- Insulates the winding of a compressor motor from its steel core, one piece in each of 24 slots: 28,800 a year.
- Datum: the motor's axis and the core's lower face. The core is 130 high.
- Each slot runs from radius 50 to 67. It is 7.9 wide at the inner end and 12.3 at the outer, where its corners have a radius of 1.5. A 2.5 mouth opens to the bore.
- The coils are drawn in from the bore. Then a wedge 7.3 wide closes the slot between the liner's sides.
- The coil heads spread out from 4 beyond each end of the core.
- Voltage: 200 V three-phase, so 200 × √2 = 283 V at the peak.
- Surroundings: dry helium and polyglycol oil, up to 110 °C. Varnish later fixes everything.
- The slot's room is wanted for copper.

The liner keeps enamelled wire off the slot's steel while taking as little room as it can. Polyester film stands dry helium, the oil and 110 °C. At 0.25 thick it sees at most 283/0.25 = 1,130 V/mm, a small part of what such film withstands.

Round the two sides and the floor it covers about 45 mm, so it takes 45 × 0.25 = 11 mm² of a slot of 170 mm², or nearly 7%. Film of twice the thickness would cost another 7% of the copper's room.

The section is a U, open toward the bore, so the coils can be drawn in and the wedge fits between its legs. 

It is 136 long and stands 3 out of the core at each end. That keeps the wires away from the core's sharp edge and ends 1 before the coil heads spread.

Blanks are cut on a steel-rule die and folded hot over a form, so they keep their shape.

The model, in build123d:

```python
"""Slot liner. Origin on the motor's axis, at the stack's lower face."""

import math
from types import SimpleNamespace as Sizes
from build123d import *

CUT = Mode.SUBTRACT
STATOR = Sizes(low=114, top=244, bore=96, slots=24, slot_in=50, slot_out=67, narrow=7.9, wide=12.3, corner=1.5, mouth=2.5, back=172, lands=6, land=34)
STACK = STATOR.top - STATOR.low
WINDING = Sizes(inner=101.2, outer=152, neck=4, ends=32, liner=0.25, wedge=0.5, cuff=3)


def stator_slot(less=0.0, start=STATOR.slot_in):
    """The section of the slot on the x axis, smaller by a lining, from a radius outward."""
    s = STATOR
    flare = (s.wide - s.narrow) / 2 / (s.slot_out - s.slot_in)
    near, far = ((x, s.narrow / 2 + flare * (x - s.slot_in) - less * math.hypot(1, flare)) for x in (start, s.slot_out - less))
    with BuildSketch() as slot:
        Polygon((near[0], -near[1]), (far[0], -far[1]), far, near, align=None)
        fillet(slot.vertices().group_by(Axis.X)[-1], s.corner - less)
    return slot.sketch


with BuildPart() as part:
    with BuildSketch(Plane.XY.offset(-WINDING.cuff)):
        add(stator_slot())
        add(stator_slot(WINDING.liner, STATOR.slot_in - 1), mode=CUT)
    extrude(amount=STACK + 2 * WINDING.cuff)

result = part.part
```
